Sheet-metal hood, outdoor transformer: the hood covers the nuts of the tank's lid, so that nobody can tamper with them. It slides on from the rear over the tank's rim. Along each side something must keep it from being lifted, and close the gap beneath the rim.

- The hood's lip hangs 16 mm outside the rim's edge and ends 16 mm below the rim's underside.
- Lifting hooks pass under the rim, 27 mm below it.
- Along the side, there is room from the front plate to 523 mm behind it, where a similar part crosses the rear.
- The hood must still slide freely along the rim.
- No wire of 2.5 mm may pass up to the nuts (IP33).
- Two are needed for each unit, 600 a year, the same for left and right.

The hood needs a ledge that passes under the rim yet lets it slide. A plain angle, 28 × 28 mm in 2 mm DC01, does this with one bend. It is laser-cut, folded and spot-welded inside the hood's lip, then painted with the hood.

The level leg reaches 28 mm inward. The rim's edge is 16 mm away, so 12 mm lies beneath it. The leg sits 1 mm under the rim: enough to slide, and too little for a 2.5 mm wire. If someone pulls the hood up, the leg meets the rim after that 1 mm.

The other leg points upward, into the space between lip and rim, and gives the spot welds a flat face. Pointing down, it would show below the lip.

At 522 mm long, the angle leaves 0.5 mm at each end, to the front plate and to the rear angle. It is symmetrical, so one part fits both sides.

The model, in FreeCAD:

```python
"""Hood side angle."""

import math

import FreeCAD as App
import Part
from FreeCAD import Vector

TANK_D = 475
TANK_W = 1000
HOOD_OUT = 78
HOOD_ANGLE_W = 28
SHEET_T, CORNER_GAP = 2, 0.5

HOOD_INSIDE = (TANK_D + HOOD_OUT - SHEET_T, TANK_W / 2 + HOOD_OUT - SHEET_T)
length = HOOD_INSIDE[0] - HOOD_ANGLE_W - 2 * CORNER_GAP

# The inside radius of the bend is one thickness
r_in = SHEET_T
r_out = r_in + SHEET_T
y = -length / 2
top = HOOD_ANGLE_W - SHEET_T
center = Vector(-r_out, y, r_in)
to_corner = Vector(math.sqrt(0.5), 0, -math.sqrt(0.5))

# Section, counted from the free edge of the flat leg
p1 = Vector(-HOOD_ANGLE_W, y, -SHEET_T)
p2 = Vector(-r_out, y, -SHEET_T)
p3 = Vector(0, y, r_in)
p4 = Vector(0, y, top)
p5 = Vector(-SHEET_T, y, top)
p6 = Vector(-SHEET_T, y, r_in)
p7 = Vector(-r_out, y, 0)
p8 = Vector(-HOOD_ANGLE_W, y, 0)

section = Part.Wire([
    Part.LineSegment(p1, p2).toShape(),
    Part.Arc(p2, center + to_corner * r_out, p3).toShape(),
    Part.LineSegment(p3, p4).toShape(),
    Part.LineSegment(p4, p5).toShape(),
    Part.LineSegment(p5, p6).toShape(),
    Part.Arc(p6, center + to_corner * r_in, p7).toShape(),
    Part.LineSegment(p7, p8).toShape(),
    Part.LineSegment(p8, p1).toShape(),
])
angle = Part.Face(section).extrude(Vector(0, length, 0))

result = angle
Part.show(result)
```
